A laser scanner rides in a small two-axis gimbal on the robot's rear deck. This part holds the first servo, which rolls the rest.

Origin: deck surface, robot's middle, stand's front face; y rearward, z up. The deck has M4 threads at x = ±38, y = 14 and 38. The servo's axis runs lengthwise at z = 48.5, and its body lies behind y = 3, from z = 10 to 60. Its forward face has M2 threads at x = ±13.5, z = 18 and 34, and a raised field 20 mm wide and 3 mm high, from z = 13 to 55, with the cable sockets in it. A 3 mm lead must pass from front to rear.

The gimbal swings close above: keep below z = 69 and |x| + z = 102. Servo and gimbal weigh 0.4 kg; allow 12 N in any direction at y = 60, z = 120. Ten a year.

An angle bracket is enough: a foot on the deck and an upright in front of the servo, folded from one 3 mm sheet of 5052-H32. The 3 mm matches the servo's raised field, which sits in a window and ends flush, with its cable sockets open to the front.

The upright is 96 mm wide and 65.5 mm high. Its top corners are cut back by 14 mm, because the scanner swings over them. Two windows of 18 x 36 mm lighten it, and one lets the lead through.

The weakest section crosses all three windows and the lower servo holes, at z = 18. About 34 mm of width is left there. The 12 N acts 102 mm higher and 58 mm behind, so at worst 117 mm away: 1,410 N mm / 51 mm³ = 28 MPa, far below what the sheet can bear.

The foot runs 46 mm back under the servo, toward the overhanging load, and takes the four deck screws.

The part in CadQuery (millimetres):

```python
"""Scanner stand."""

import cadquery as cq

CLEAR = {2: 2.4, 3: 3.4, 4: 4.5, 5: 5.5, 6: 6.6, 8: 9}  # ISO 273 clearance holes
SKIN = 1.5
MOUNT = 3
DECK_Z = 66
SERVO_HOLES = [(x, y) for x in (-13.5, 13.5) for y in (-14.5, -30.5)]  # AX-12 mounting rails
SERVO_BOSS = (20, 42, 3)
SERVO_BOSS_Y = -14.5
SERVO_PLAY = 0.5  # round the raised faces
HORN_D = 22
STAND_Y, STAND_W, STAND_FOOT, STAND_TOP, STAND_CORNER, ROLL_Z = 445, 96, 46, 17, 14, 116
STAND_WINDOW = (30, 33, 18, 36)  # x, z, width, height
STAND_SCREWS = [(x, STAND_Y + y) for x in (-38, 38) for y in (14, 38)]


def servo_window(plane, depth):
    """Room for the raised face of a servo, with its horn or its sockets."""
    width, height = [size + 2 * SERVO_PLAY for size in SERVO_BOSS[:2]]
    boss = plane.center(0, SERVO_BOSS_Y).rect(width, height).extrude(-depth).edges("|Y").fillet(2)
    horn = plane.circle(HORN_D / 2 + SERVO_PLAY).extrude(-depth)
    return boss.union(horn)


servo_z = ROLL_Z - DECK_Z - SKIN
top = servo_z + STAND_TOP
servo = cq.Workplane("XZ", origin=(0, 0, servo_z))

# bent sheet; the inner bend radius is one thickness
stand = (
    cq.Workplane("YZ")
    .moveTo(0, top)
    .lineTo(0, 2 * MOUNT)
    .tangentArcPoint((2 * MOUNT, 0), relative=False)
    .lineTo(STAND_FOOT, 0)
    .lineTo(STAND_FOOT, MOUNT)
    .lineTo(2 * MOUNT, MOUNT)
    .tangentArcPoint((MOUNT, 2 * MOUNT), relative=False)
    .lineTo(MOUNT, top)
    .close()
    .extrude(STAND_W / 2, both=True)
)
stand = stand.faces(">Z").edges("|Y").chamfer(STAND_CORNER)  # the scanner swings over these corners

# windows, which leave a post at each side
windows = (
    cq.Workplane("XZ")
    .pushPoints([(x, STAND_WINDOW[1]) for x in (STAND_WINDOW[0], -STAND_WINDOW[0])])
    .rect(*STAND_WINDOW[2:])
    .extrude(-MOUNT)
    .edges("|Y")
    .fillet(3)
)
servo_holes = servo.pushPoints(SERVO_HOLES).circle(CLEAR[2] / 2).extrude(-MOUNT)
screw_holes = (
    cq.Workplane("XY")
    .pushPoints([(x, y - STAND_Y) for x, y in STAND_SCREWS])
    .circle(CLEAR[4] / 2)
    .extrude(MOUNT)
)

result = stand.cut(windows).cut(servo_window(servo, MOUNT)).cut(servo_holes).cut(screw_holes)
```
